A steel cabinet door has a window 354 wide and 350 high. Its glass, 390 x 386 x 5, lies flat against the inside of the door and laps the opening by 18 all round. Sealant bonds it there.

Please design what guides the glass along each upright edge while it is slid into place, and keeps it on the door until the sealant has set and when the door is slammed. The glass weighs 1.9 kg. An arc inside the cabinet presses it onto the door, so that load isn't yours.

Take the door's inner face as z = 0 and the glass edge as x = 0, with the glass toward negative x. The door is 2 mm mild steel and is powder coated after your piece is on it. Allow 0.5 for sealant. We build 200 doors a year, with two of these on each.

The glass needs a shallow groove on each side, open at its ends. A folded strip gives that: a foot on the door, a slanted step and a lip over the glass.

It is 1 mm DC01 sheet, laser-cut and bent. Like the door, it is mild steel, so it can be spot-welded on and coated with it.

The lip's underside stands 5.7 mm off the bare door, for 5 mm of glass, 0.5 mm of sealant and the powder coat. It reaches 12 mm over the glass and so stays 6 mm short of the window, out of sight. The foot runs from x = 7.2 to 22, which leaves room for the welding electrode beside the step.

The coat is about 0.08 mm thick on the door and as much under the lip. With the lip at 5.5 mm it would leave only 0.34 mm for the sealant; at 5.7 mm it leaves 0.54 mm.

Two bends of 45° make the step, and the glass edge stays clear of it. The rail is 350 mm long, as high as the window.

Nothing stops the glass along the open grooves: on an upright door its 1.9 kg could slide down and out while the sealant is wet. So the door is glazed lying flat, its inside up, and stays so until the sealant has set.

The part in CadQuery (millimetres):

```python
"""Lower pane rail."""

import math

import cadquery as cq

WINDOWS = {"Upper": (1638, 132), "Lower": (959, 350)}
PANE = 5
PANE_RAIL_T = 1


def pane_rail(length):
    """Its foot is spot-welded to the door on z = 0, and its lip lies over the pane, whose edge is x = 0"""
    t, rise = PANE_RAIL_T, PANE + 0.7  # room for 0.5 of sealant, and for the powder coat on door and lip
    mitre = t / 2 * math.tan(math.radians(45 / 2))
    low, high = 1.5 + rise, 1.5  # x of the two 45 degree bends, on the sheet's centre line

    rail = (
        cq.Workplane("XZ")
        .polyline([
            (22, 0), (low - mitre, 0), (high - mitre, rise), (-12, rise),
            (-12, rise + t), (high + mitre, rise + t), (low + mitre, t), (22, t),
        ])
        .close()
        .extrude(length / 2, both=True)
    )

    # the sheet is bent with the inside radius t
    inside = [(low + mitre, 0, t), (high - mitre, 0, rise)]
    outside = [(low - mitre, 0, 0), (high + mitre, 0, rise + t)]
    for corners, radius in ((inside, t), (outside, 2 * t)):
        first, second = (cq.selectors.NearestToPointSelector(c) for c in corners)
        rail = rail.edges(first + second).fillet(radius)
    return rail


result = pane_rail(WINDOWS["Lower"][1])
```
